- Closes the back of a mains-powered benchtop instrument; only a tool may open it.
- Datum: cabinet floor and middle, seen from behind, in mm.
- Cabinet: 280 wide. Its rear flanges have M4 threads 129 either side of the middle, at heights 30, 220, 410 and 592.
- Top cap: underside at 608.5. Its skirt lies over the panel and shares the top two screws.
- Fan inside, 80 square: centre at height 520, four M4 holes 71.5 apart. It blows out 32 m³/h.
- Mains inlet, C14: body 27.1 wide and 47.1 high, 56 left, height 120, with M3 lugs 20 either side.
- 12 V supply inside, 56 left, up to height 38. It gives off about 14 W and needs air.
- USB-B socket: 55 right, height 15.
- M4 earth stud: 15 left, height 100.
- No 12 mm finger may reach fan or mains. Room air 15 to 35 °C. 200 a year.

Nothing here needs a fold: the cabinet's flanges support both long edges, with a screw at most every 190 mm. So the panel is a flat 1.5 mm sheet of DC01 steel, 276 x 607 mm. It is laser-cut, brushed at the edges and powder-coated. The width leaves 2 mm free at each side.

The fan guard is cut into the sheet instead of bought. Eleven slots, 4 mm high with 2 mm bars between them, follow a 76 mm circle. They open 28 cm², so 32 m³/h leaves at about 3 m/s, and a finger stays out.

Five slots of 70 x 4 mm near the foot let air in at the 12 V supply.

The inlet's opening is 27.5 x 47.5 mm, 0.2 mm larger than the body all round, and its two screws take the pull of the plug. The USB opening is 15 x 14 mm.

The screw places are masked, and a 4 mm hole takes the panel's own earth stud.

The part in CadQuery (millimetres):

```python
"""Rear panel.

The origin is in the cabinet's middle, 50 below its floor and 226 ahead of the panel's inside.
x points to the front, y to the left as seen from behind, z up.
"""

import math
import cadquery as cq

BOTH = (-1, 1)
CLEAR = {2.5: 2.7, 3: 3.4, 4: 4.5}
HALF, DEPTH, BOTTOM, TOP = 140, 226, 50, 660
SHEET = 1.5
BEND = 2 * SHEET  # outside radius
FLANGE_Y = 129
SIDE_TOP = TOP - BEND
REAR_ZS = (80, 270, 460, 642)
BOARD = cq.Vector(-169, -55, BOTTOM + 8)
BOARD_T = 1.6
BOND = cq.Vector(-DEPTH, 15, 150)
INLET_Y, INLET_Z, FAN_Z, FAN_HOLES = 56, 170, 570, 71.5
INLET_LUGS = (-20, 20)


def face():
    """Workplane on the outside of the panel, with local x along y and local y along z."""
    return cq.Workplane("YZ", origin=(-DEPTH - SHEET, 0, 0))


def rounded(y, z, width, height, radius):
    """Sheet-thick rectangle with rounded corners."""
    return face().center(y, z).rect(width, height).extrude(SHEET).edges("|X").fillet(radius)


panel = rounded(0, (BOTTOM + SIDE_TOP) / 2, 2 * (HALF - 2), SIDE_TOP - BOTTOM, 2)

screws = [(s * FLANGE_Y, z) for s in BOTH for z in REAR_ZS]
screws += [(a * FAN_HOLES / 2, FAN_Z + b * FAN_HOLES / 2) for a in BOTH for b in BOTH]
panel = panel.cut(face().pushPoints(screws).circle(CLEAR[4] / 2).extrude(SHEET))

for dz in range(-30, 31, 6):
    length = round(2 * math.sqrt(38**2 - dz**2))
    panel = panel.cut(face().center(0, FAN_Z + dz).slot2D(length, 4).extrude(SHEET))

vents = [(INLET_Y, 100 + dz) for dz in range(-16, 17, 8)]
panel = panel.cut(face().pushPoints(vents).slot2D(70, 4).extrude(SHEET))

panel = panel.cut(rounded(INLET_Y, INLET_Z, 27.5, 47.5, 1))  # IEC C14 inlet
lugs = [(INLET_Y + y, INLET_Z) for y in INLET_LUGS]
panel = panel.cut(face().pushPoints(lugs).circle(CLEAR[3] / 2).extrude(SHEET))

panel = panel.cut(face().center(BOND.y, BOND.z).circle(2).extrude(SHEET))
panel = panel.cut(rounded(BOARD.y, BOARD.z + BOARD_T + 5.5, 15, 14, 1))  # USB-B

result = panel
```
